A robot's cast base is open underneath, and a loop of cables inside it sweeps round as the robot turns. Something has to close the opening, carry up to 5 kg of sliding cable, and come off for service from below. The base offers a round rebate in its underside, 600 mm in diameter and 5 mm deep, around a 566 mm opening. Its ledge has six M5 tapped holes evenly spaced on a 582 mm circle. Nothing may stand below the base's underside, as the base is set down on flat ground in transport. The hall is dry. Yearly need: 150.

A flat disc is enough. I cut it by laser from 1.52 mm DC01 sheet and paint it; at 150 a year a pressed, stiffened lid would not repay its tool.

The rebate's depth limits the thickness. A button-head M5 screw stands 2.75 mm high, so sheet and head take 4.27 mm of the 5 mm and stay 0.7 mm clear of the ground.

The disc lies under the ledge and hangs from its six screws. Treated as a plate held all round on their circle, it sags about 2 mm under 5 kg of cable and its own weight; held at six points only, about 2.2 mm. It has 3.5 mm below it.

The diameter is 597 mm, which leaves 1.5 mm all round in the rebate. Six 5.5 mm holes match the ledge.

The laser leaves sharp edges, and the disc, 3.3 kg of it, is taken off by hand from below. Both edges of its rim are therefore broken by 0.3 mm before it is painted.

CAD program (CadQuery, mm):

```python
"""Base floor."""

import cadquery as cq

CLEAR = {5: 5.5}

BASE_REBATE_D = 600
BASE_FLOOR_T = 1.52
SHEET_BREAK = 0.3  # chamfer on both edges of the rim, for the hands that take the disc off
BASE_FLOOR_HOLES_PCD = 582
BASE_FLOOR_HOLES_COUNT = 6

result = (
    cq.Workplane("XY")
    .circle((BASE_REBATE_D - 3) / 2)
    .extrude(BASE_FLOOR_T)
    .edges("%CIRCLE")
    .chamfer(SHEET_BREAK)
    .faces(">Z")
    .workplane(origin=(0, 0, BASE_FLOOR_T))
    .polarArray(BASE_FLOOR_HOLES_PCD / 2, 0, 360, BASE_FLOOR_HOLES_COUNT)
    .hole(CLEAR[5])
)
```
